On the end of a breaker's camshaft, a crank compresses the closing spring and later gives its force back to the shaft.

All lengths run inward from the shaft's outer end:
- Shaft Ø25, with a Ø8 cross hole at 32 mm. With the spring slack the hole lies level and the crank points straight down.
- Throw 30 mm. The spring's rod turns on a pin whose seat in the crank is Ø16. The rod's middle lies 7 mm outside the shaft's end.
- Rod force up to 4520 N; torque up to 109 N m.
- The shaft's bearing flange is at 53.5 mm. The crank must run against it with about 0.2 mm of play, to locate the shaft endways.
- Between 47 and 55 mm the shaft passes through a Ø44 hole in the spring's bracket. This bracket also has a shelf 50 mm below the shaft's axis.

400 a year; indoors, greased.

Crank web and hub are milled as one piece from a block of C45, so no weld lies in the path of the spring's force. Both bores are reamed in one set-up, which keeps the rod's pin parallel to the shaft. The part is zinc plated.

The web is 20 mm thick. The rod pulls 7 mm outside it and tries to tilt the pin, so the Ø16 seat needs that length: its edge bears about 86 MPa at 4520 N. Round the seat the web has a radius of 16 mm. It so reaches 46 mm from the shaft and passes the bracket's shelf by 4 mm.

The hub is Ø40, which clears the bracket's hole by 2 mm all round, and ends at 53.3 mm, 0.2 mm from the bearing's flange.

A heavy spring pin through the Ø8 cross hole carries the torque: 109 N m / 25 mm = 4.4 kN on each side of the shaft.

CAD program (build123d, mm):

```python
"""Spring crank."""

from math import acos, atan2, cos, degrees, dist, radians, sin
from build123d import *

plate_y = 110
plate_t = 10
plate_out = plate_y + plate_t
cam_d = 25
spring_crank_r = 30
spring_y = -182
X, Y, Z = Vector(1, 0, 0), Vector(0, 1, 0), Vector(0, 0, 1)


def polar(r, angle, centre=(0, 0)):
    return centre[0] + r * cos(radians(angle)), centre[1] + r * sin(radians(angle))


def bearing_of(a, b):
    """The angle at which b lies from a."""
    return degrees(atan2(b[1] - a[1], b[0] - a[0]))


camshaft_pin_ys = (-143, -74, 20, 96)  # spring crank, ratchet wheel, cam, charge drum


def across(axis, at):
    return {"X": Plane.YZ.offset(at), "Y": Plane.XZ.offset(-at), "Z": Plane.XY.offset(at)}[axis]


def pad(sketch, axis, start, end, mode=Mode.ADD, draft=0):
    way = {"X": X, "Y": Y, "Z": Z}[axis] * (1 if end > start else -1)
    faces = [face if face.normal_at().dot(way) > 0 else -face for face in (across(axis, start) * sketch).faces()]
    extrude(faces, amount=abs(end - start), dir=way, taper=draft, mode=mode)


def cut(sketch, axis, start=-2000, end=2000, draft=0):
    pad(sketch, axis, start, end, Mode.SUBTRACT, draft)


def discs(d, *spots):
    with BuildSketch(mode=Mode.PRIVATE) as sketch:
        with Locations(*(spots or [(0, 0)])):
            Circle(d / 2)
    return sketch.sketch


def lever(a, ra, b, rb):
    """Two round ends and their tangents."""
    way, spread = bearing_of(a, b), degrees(acos((ra - rb) / dist(a, b)))
    a1, a2, b1, b2 = (polar(r, way + s * spread, c) for c, r in ((a, ra), (b, rb)) for s in (1, -1))
    return Sketch([Face(Wire([Edge.make_three_point_arc(a1, polar(ra, way + 180, a), a2), Edge.make_line(a2, b2),
                              Edge.make_three_point_arc(b2, polar(rb, way, b), b1), Edge.make_line(b1, a1)]))])


web = spring_y + 7
with BuildPart() as part:
    pad(lever((0, 0), 22, (0, -spring_crank_r), 16), "Y", 0, 20)
    pad(discs(40), "Y", 20, -plate_out - 1.7 - web)
    cut(discs(cam_d), "Y")
    cut(discs(16, (0, -spring_crank_r)), "Y", 0, 20)
    cut(discs(8, (camshaft_pin_ys[0] - web, 0)), "X")

result = part.part
```
